The rear wheels of a 7.5 kg school robot do most of the work of holding it straight on foam tiles. Please design their running surface.

It goes onto a finished nylon hub. The hub's rim is 25 mm wide and 81 mm across, with a rib round the middle that is 1 mm high and 2 mm wide at its foot. The other wheels on the same side are 90 mm across, and all must touch the floor together.

One wheel may carry 37 N and pass 1.6 N m. When the robot turns on the spot, the wheel is also dragged sideways. It must not creep round or off the hub, and it must not mark the floor. 6,000 a year.

With the rim at 81 mm and the wheel at 90, there is 4.5 mm for a soft layer. I mould thermoplastic elastomer straight onto the hub, so there is no stretching or gluing.

The driving load on the bond is small: 1.6 N m at 40.5 mm radius is 40 N. So soft a layer passes it to the hub almost wholly above the patch that touches the floor. If that is 10 mm long and 23 mm wide, the bond there bears about 0.17 N/mm², and a sound one holds several times that. The rib runs plainly round the hub, so only the bond keeps the tread from creeping round. The elastomer must therefore be a grade made for moulding onto nylon, as ordinary grades don't stick to it. Sideways drag is the greater risk, and there the elastomer closes round the hub's rib, which locks it in place. It is still 3.5 mm thick over the rib.

The surface is plain. On dry foam nearly the full 25 mm width can bear, and grooves would only take area away. Both edges have a 0.8 mm chamfer. From the middle the surface falls by about 0.13 mm to each side, as draft for a mould that parts there. Whether the chosen grade marks the tiles has to be tested.

The model, in FreeCAD:

```python
"""Traction tread."""

import math

import FreeCAD as App
import Part
from FreeCAD import Vector

DRAFT = 0.6
WHEEL_R = 45
RIM_R = 40.5
KEY_H, KEY_W = 1, 2  # the rib that keys a tread to its hub
TRACTION_W = 25


def slope(height):
    """What a drafted wall loses over its height."""
    return height * math.tan(math.radians(DRAFT))


def half_section(points):
    """A closed outline of (radius, z) points, ready to revolve about z."""
    outline = [Vector(r, 0, z) for r, z in points]
    return Part.Face(Part.makePolygon(outline + outline[:1]))


def keyed_rim(r, width):
    """The face that a tread is moulded onto, from its lower edge to its upper."""
    half = [(r - 2 * slope(width / 2), width / 2), (r, KEY_W / 2), (r + KEY_H, KEY_W / 2 - 0.3)]
    return [(x, -z) for x, z in half] + half[::-1]


def tread_section(inner, outer, width, edge=0.8):
    crown = [(outer - slope(width / 2) - edge, width / 2), (outer - slope(width / 2), width / 2 - edge)]
    return half_section(keyed_rim(inner, width)[::-1] + [(x, -z) for x, z in crown] + [(outer, 0)] + crown[::-1])


tread = tread_section(RIM_R, WHEEL_R, TRACTION_W).revolve(Vector(0, 0, 0), Vector(0, 0, 1), 360)

result = tread
Part.show(result)
```
